Join a landing leg to a drone's frame so that the leg can be taken off in the field with hand tools. Datum: the point where the strut's axis meets the underside of the frame plate. The strut is aluminium tube, 20 by 0.6 mm, and leans outward 22° from the vertical. Four M3 by 12 screws come down through 6.5 mm of metal, at 13 mm fore and aft and 8 mm in and out from the datum. In a hard landing the ground pushes up with 90 N, at a point 121 mm outboard and as much as 227 mm ahead. The strut must neither slip nor swivel. A payload may hang 18.8 mm inboard of the datum, beginning 29 mm below the plate; stay 5 mm clear of it. Mud and rain; 240 a year.

The off-centre landing tries to swivel the strut: 90 N × 0.227 m × sin 22° = 7.7 N m. A tube with a 0.6 mm wall dislikes a set screw, so I clamp it all round.

The socket is milled from 6061-T6. The strut enters a 20.05 mm bore, 32 mm deep, and stops on a shoulder left by a 16 mm throat. A slit 2.5 mm wide runs 22 mm up from the mouth between two ears, which an M3 pinch screw draws together. A saw cut across the slit's end, 16 mm deep, frees the two jaws; without it the solid ring above would hold them apart. With 1,500 N in the screw, the ears' leverage puts about 3,600 N on each side of the tube, and at a friction of 0.15 that holds some 11 N m. The grip is still to be tested.

The top is cut off at 22°, so it lies flat on the plate, with four M3 threads 7 mm deep. The ears face inboard and stay just over 8 mm from the payload.

The part in CadQuery (millimetres):

```python
"""Leg socket. The strut comes in along -z; the face for the lower plate leans by the leg's splay."""

import math
import cadquery as cq

CLEAR = {2: 2.4, 2.5: 2.9, 3: 3.4, 4: 4.5}  # clearance drills
PITCH = {2: 0.4, 2.5: 0.45, 3: 0.5, 4: 0.7}
STRUT_D, LEG_SPLAY = 20, 22
LEG_HEAD, LEG_SOCKET_D, LEG_SOCKET_L, LEG_SEAT, LEG_THROAT = (34, 26, 12), 25, 46, 14, 16
LEG_SCREWS = [(x, y) for x in (13, -13) for y in (8, -8)]
LEG_EAR, LEG_EAR_W, LEG_PINCH, LEG_SLIT, LEG_SLIT_L = 20, 11, (-16, -39), 2.5, 22
LEG_RELIEF = 16  # depth of the saw cut across the slit's end, which frees the clamp's two jaws


def tapped_hole(d, thread, deeper=1.5):
    """A blind tapped hole below z = 0, with the tap drill's run-out and point."""
    core, end = (d - PITCH[d]) / 2, -thread - deeper
    point = core / math.tan(math.radians(70))
    return (
        cq.Workplane("XZ")
        .polyline([(0, 0), (d / 2, 0), (d / 2, -thread), (core, -thread), (core, end), (0, end - point)])
        .close()
        .revolve(360, (0, 0, 0), (0, 1, 0))
    )


def leg_socket_end(length):
    base = cq.Workplane("XY", origin=(0, 0, -LEG_SOCKET_L))
    ear = base.center(0, -LEG_EAR / 2).rect(LEG_EAR_W, LEG_EAR).extrude(length)
    return (
        cq.Workplane("XY", origin=(0, 0, -LEG_SOCKET_L))
        .circle(LEG_SOCKET_D / 2)
        .extrude(length)
        .union(ear)
        .edges("|Z")
        .filter(lambda e: -LEG_EAR + 1 < e.Center().y < -1)
        .fillet(4.5)
    )


above_seat = (
    cq.Workplane("XY")
    .box(2 * LEG_HEAD[0], 2 * LEG_HEAD[0], 2 * LEG_HEAD[2], centered=(True, True, False))
    .rotate((0, 0, 0), (1, 0, 0), -LEG_SPLAY)
)
socket = (
    cq.Workplane("XY", origin=(0, 0, -LEG_HEAD[2]))
    .rect(*LEG_HEAD[:2])
    .extrude(2 * LEG_HEAD[2])
    .edges("|Z")
    .fillet(3)
    .union(leg_socket_end(LEG_SOCKET_L - LEG_HEAD[2]))
    .cut(above_seat)
)
socket = (
    socket.faces("<Z")
    .workplane(origin=(0, 0, 0))
    .cskHole(STRUT_D + 0.05, STRUT_D + 1, 90, depth=LEG_SOCKET_L - LEG_SEAT)
)
socket = socket.faces("<Z").workplane(origin=(0, 0, 0)).hole(LEG_THROAT)

slit = cq.Workplane("XZ", origin=(0, 0, -LEG_SOCKET_L)).rect(LEG_SLIT, 2 * LEG_SLIT_L).extrude(LEG_EAR)
relief = (
    cq.Workplane("XY")
    .box(LEG_SOCKET_D, 2 * LEG_RELIEF, LEG_SLIT)
    .translate((0, -LEG_EAR, LEG_SLIT_L - LEG_SOCKET_L - LEG_SLIT / 2))
)
pinch = cq.Workplane("YZ", origin=(0, *LEG_PINCH)).circle(CLEAR[3] / 2).extrude(LEG_HEAD[0], both=True)
socket = socket.cut(slit).cut(relief).cut(pinch)

for x, y in LEG_SCREWS:
    socket = socket.cut(tapped_hole(3, 7).translate((x, y, 0)).rotate((0, 0, 0), (1, 0, 0), -LEG_SPLAY))

result = socket
```
